Middle housing of a small servo motor, 60,000 a year. Datum: front end face z = 0, z rearward; angles run from +x toward the top, +y.

- Front flange spigot: 54.96 across, 3.5 long. Rear bracket spigot: 55.96 across, 3 long. Joint faces are 75 apart, and the neighbours are 60 square.
- Inside sits a wound steel ring, 56.09 across and 48 long, its front at z = 12. Hold it against 3.82 N m, cold to 85 °C. A 2 mm pin stands out of its back, centred at radius 27.6 and 285°.
- M3 tie screws pass at radius 30.8, at 30° and every 90°. Other M3 screw ends reach in 3.5 from the rear, at 60° and every 90°.
- M5 socket heads, 8.5 across, go in from behind at radius 35 in the corners.
- Four 1.5 mm leads enter at the top near the rear end, under an outlet that seals on a flat.
- About 58 W must leave as heat.

Nearly everything asked for runs the whole length, so I extrude it in 6063-T6: the 60 mm square, corner grooves of 5.25 radius for the M5 heads, eight 3.4 mm screw holes and a 2.3 mm groove for the pin. Sawing, facing, boring and one notch finish it.

The rear bore is 56, so the steel ring is 0.09 tight and goes in with the frame hot. Average hoop stress is 0.09 / 56 x 70,000 = 112 MPa, against a yield of about 200. The thin places see more, so the shrink fit has to be tested. At 85 °C aluminium has outgrown steel by about 0.04, and grip remains. The front 12 mm is bored to only 55, and that step stops the ring.

Walls are 2 mm at the flats. The thinnest place is 1.1 mm, between a screw hole and the bore. A notch 13 wide and 7 long lets the leads in at the rear edge.

CAD program (CadQuery, mm):

```python
"""Frame."""

import math
import cadquery as cq

SIDE = 60
FRAME_AT, BRACKET_AT = 12, 87
RELIEF_R, LOBE_R = 5.25, 3  # corner grooves that clear M5 socket heads, and their edges
LEAD_IN = 0.4
LOBE_CIRCLE_R = 30.8  # tie screws and the other M3 screws take the eight lobes in turn
TIE_ANGLE, CAP_ANGLE = 30, 60
M3_CLEAR = 3.4
BOLT_R = 35
TEETH = 12
SECTOR = 180 / TEETH
STATOR_D = 56
STACK_AT = 24
KEYHOLE_R = 27.6
KEYED_TOOTH = 6
KEY_GROOVE_W = 2.3
FRAME_L = BRACKET_AT - FRAME_AT
FRONT_BORE = 55  # its step stops the stator
LEAD_WAY_W, LEAD_WAY_L, LEAD_WAY_R = 13, 7, 2.2


def polar(radius, angle):
    return radius * math.cos(math.radians(angle)), radius * math.sin(math.radians(angle))


def half_section(*points):
    """A closed outline of (radius, z), to be revolved about z."""
    return cq.Workplane("XZ").polyline(points).close()


def body():
    """The frame's outside: a square with grooved corners."""
    wall = polar(BOLT_R, 45)[0] - RELIEF_R
    grooves = (
        cq.Workplane("XY")
        .rarray(SIDE, SIDE, 2, 2)
        .rect(SIDE - 2 * wall, SIDE - 2 * wall)
        .extrude(FRAME_L)
        .edges("|Z")
        .fillet(RELIEF_R)
    )
    return (
        cq.Workplane("XY")
        .rect(SIDE, SIDE)
        .extrude(FRAME_L)
        .cut(grooves)
        .edges("|Z")
        .edges(">X or <X or >Y or <Y")
        .fillet(LOBE_R)
    )


def tooth_angle(tooth):
    return 90 + SECTOR + 2 * SECTOR * tooth


def key_groove():
    """The frame's groove for the stator's key."""
    angle = tooth_angle(KEYED_TOOTH)
    return (
        cq.Workplane("XY")
        .pushPoints([polar(KEYHOLE_R - 1, angle)])
        .slot2D(2 + KEY_GROOVE_W, KEY_GROOVE_W, angle)
        .extrude(FRAME_L)
    )


front_r, rear_r, step = FRONT_BORE / 2, STATOR_D / 2, STACK_AT - FRAME_AT
bore = half_section(
    (0, 0), (front_r + LEAD_IN, 0), (front_r, LEAD_IN), (front_r, step), (rear_r, step), (rear_r, FRAME_L - LEAD_IN),
    (rear_r + LEAD_IN, FRAME_L), (0, FRAME_L),
).revolve(360, (0, 0), (0, 1))

frame = body().cut(bore).cut(key_groove())
for angle in (TIE_ANGLE, CAP_ANGLE):
    frame = frame.cut(
        cq.Workplane("XY")
        .polarArray(LOBE_CIRCLE_R, angle, 360, 4)
        .circle(M3_CLEAR / 2)
        .extrude(FRAME_L)
    )

# way for the power leads, under the outlet
lead_way = (
    cq.Workplane("XZ", origin=(0, SIDE / 2, FRAME_L))
    .rect(LEAD_WAY_W, 2 * LEAD_WAY_L)
    .extrude(5)
    .edges("|Y")
    .fillet(LEAD_WAY_R)
)

result = frame.cut(lead_way)
```
